The rear axle of a 100 kg outdoor robot hangs on a cross beam that rocks ±4° about one fore-and-aft pin, and we need the piece in the beam's middle that turns on this pin. The beam is a steel tube 30 mm deep along the pin and 40 mm high, with 2 mm walls that can be drilled up to 26 mm; two fixed plates stand 50 mm apart, centred on it, and between them also go two 1 mm shims and two flanged bushes for the 10 mm pin, each 12 mm outside, 8 mm long under a 1 mm flange. It carries 450 N downward and a pitching moment of 60 N·m from the drive, in wet and grit, and 20 are needed a year.

The pitching moment decides the shape, because one pin has to resist it. The bushes should sit as far apart as the plates allow. From the 50 mm gap I take two shims, two flanges and 0.2 mm of play, which leaves a boss 45.8 mm long. Inside the 1 mm chamfers of its bore, 7 mm of each bush is backed. The middles of these lengths are 36.8 mm apart and each bush takes 60/0.0368 = 1,630 N plus half the weight, about 27 MPa on 10 × 7 mm.

It is turned from S235, so that it welds to the beam. At 21.9 mm diameter it slips into 22 mm holes and keeps nearly 5 mm of wall round the bore. It stands out 7.9 mm on each side of the tube, which leaves room for a weld all round. Welding would pull a finished bore out of true, so the 12 mm bore is reamed afterwards, in one pass for both bushes. The ends have 0.5 mm chamfers on the outside. In a sharp mouth a bush would start badly, and the radius under its flange would hold it off the end face and use up the 0.2 mm of play. So both mouths of the bore get a chamfer of 1 mm at 45° after reaming, before the bushes are pressed in.

The model, in CadQuery:

```python
"""Pivot boss."""

import cadquery as cq

PIVOT_BOSS = (22, 45.8)  # diameter, length
PIVOT_BORE = 12

boss = (
    cq.Workplane("XY")
    .cylinder(PIVOT_BOSS[1], (PIVOT_BOSS[0] - 0.1) / 2)
    .edges("%CIRCLE")
    .chamfer(0.5)
    .faces(">Z")
    .workplane()
    .hole(PIVOT_BORE)
)
boss = boss.edges(cq.selectors.RadiusNthSelector(0)).chamfer(1)  # the bore's mouths: leads the bushes in, and clears the radius under their flanges

result = boss
```
